- When a cart's battery case is rolled out on its side rails, its weight tries to lift the rails' tails. This part holds the roller that keeps one tail down.
- It stands on a 50 x 50 steel bar that also carries the lower rollers. Datum: that bar's top face.
- The roller's axis is 88 above the datum, horizontal and square to the bar.
- The roller's stud is M24 x 1.5, 36 long. It seats in the plane of the bar's inner face, like the lower rollers.
- One lower roller sits right below the post. Its flange turns 1 off the bar's inner face and reaches 14 above the datum.
- Load: 4.0 kN upward, 16 in from that plane.
- Room: 334 above the datum to the deck.
- Indoors, painted frame; 80 a year.

The roller must line up with those below, so the post's inner face has to be flush with the bar's. The simplest way is to use the same 50 square bar, S235, sawn to 125 and welded on end.

A threaded hole goes right through at 88 from the foot, so the 36 stud has full thread and the tap runs out freely. That leaves 25 of steel above the hole.

The load acts 41 from the post's middle and bends it with 4.0 x 41 = 164 N m. The bar's weakest section is at the hole, where 26 of the 50 width remains. Its modulus is 26 x 50² / 6 = 10,800 mm³, so bending gives 15 MPa and the direct pull adds 3. A smaller bar would be strong enough, but using the same stock as the bar below saves a second section.

The weld at the foot is stressed more. It is two fillets of 5 throat across the bar's top, one on each post face that looks along the bar. The inner face gets no weld, as a bead there would rub on the lower roller's flange. With 5 taken off at each end for the craters, 40 of each fillet counts: the modulus is 2 x 5 x 40² / 6 = 2,670 mm³, so bending gives 62 MPa and the direct pull adds 10. That is well within what a fillet in S235 carries.

The part in FreeCAD (millimetres):

```python
"""Roller post. z is up; the origin is in the post's middle, 62.5 above the top face of the bar it stands on."""

import FreeCAD as App
import Part
from FreeCAD import Vector

RUNNER = 50
RUNNER_Z = 250
CASE_RAIL = (40, 50)
HOLD_DOWN_PLAY = 1
ROLLER_POST_H = 125
TRACK_D = 62
TRACK_STUD = 24
CASE_RAIL_Z = RUNNER_Z + (TRACK_D + CASE_RAIL[1]) / 2
HOLD_DOWN_Z, ROLLER_POST_Z = 2 * CASE_RAIL_Z - RUNNER_Z + HOLD_DOWN_PLAY, RUNNER_Z + (RUNNER + ROLLER_POST_H) / 2

ROLLER_POST_TAP = ((-RUNNER / 2, 0, HOLD_DOWN_Z - ROLLER_POST_Z), (1, 0, 0), TRACK_STUD, RUNNER)
w = RUNNER
h = RUNNER
length = ROLLER_POST_H
holes = [ROLLER_POST_TAP]

part = Part.makeBox(w, h, length, Vector(-w / 2, -h / 2, -length / 2))
for start, way, d, depth in holes:
    part = part.cut(Part.makeCylinder(d / 2, depth, Vector(*start), Vector(*way)))

result = part
Part.show(result)
```
